The stator of a 750 W servomotor has its teeth and its outer yoke as separate stacks, so that wound bobbins can slide onto the teeth from outside. This is the sheet for the teeth. Radii count from the motor's axis.

1. Twelve teeth, around a ten-pole magnet rotor of 41 mm diameter, with a radial gap of 0.5 mm.
2. Yoke: 68.4 mm bore with twelve notches 6.1 mm wide, whose floors lie at radius 34.85.
3. Bobbins: a window 6.2 mm wide, starting at radius 22.95. Slot liners 0.5 mm thick lap their inner ends, down to radius 22.45.
4. All teeth of a sheet must stay in place while the sheets are stacked and the wound bobbins slide on.
5. The field alternates at up to 250 Hz, at the motor's 3000 rpm.
6. The stack is 55 mm high. That takes about 4.7 million sheets a year.

At 250 Hz eddy currents heat thick iron, so the sheet is 0.35 mm M270-35A. Millions of pieces a year mean stamping. The 42 mm bore is punched first and then pilots the strip, so the teeth are blanked true to the bore that sets the air gap.

Each tooth is 6 mm wide, which suits both the notch and the bobbin's window. It ends at radius 34.8, or 0.05 short of the notch's floor. That sinks it 0.6 mm into the yoke.

Towards the rotor each tooth widens to an 8 mm shoe, which gathers more of the magnets' flux. The shoe's back is at 22.4, clear of the bobbin by 0.55. The slot liner takes 0.5 of that, which leaves 0.05.

Loose teeth would need a jig for every step, so a 0.4 mm bridge at the bore joins all twelve. It shorts some flux from shoe to shoe. That is why it is so thin, hardly more than the sheet itself.

CAD program (CadQuery, mm):

```python
"""Star lamination."""

import cadquery as cq

STATOR_BORE = 42
SHEET = 0.35
SLOTS = 12
TOOTH_W = 6
TOOTH_TIP = 34.8
SHOE_W = 8
SHOE_BACK = 22.4
BRIDGE = 0.4

star = (
    cq.Workplane("XY")
    .circle(STATOR_BORE / 2 + BRIDGE)  # thin bridges hold the teeth together
    .extrude(SHEET)
    .polarArray(STATOR_BORE / 2 - 1, 0, 360, SLOTS)
    .rect(TOOTH_TIP - STATOR_BORE / 2 + 1, TOOTH_W, centered=(False, True))
    .extrude(SHEET)
    .polarArray(STATOR_BORE / 2 - 1, 0, 360, SLOTS)
    .rect(SHOE_BACK - STATOR_BORE / 2 + 1, SHOE_W, centered=(False, True))
    .extrude(SHEET)
    .cut(cq.Workplane("XY").circle(STATOR_BORE / 2).extrude(SHEET))
)

result = star
```
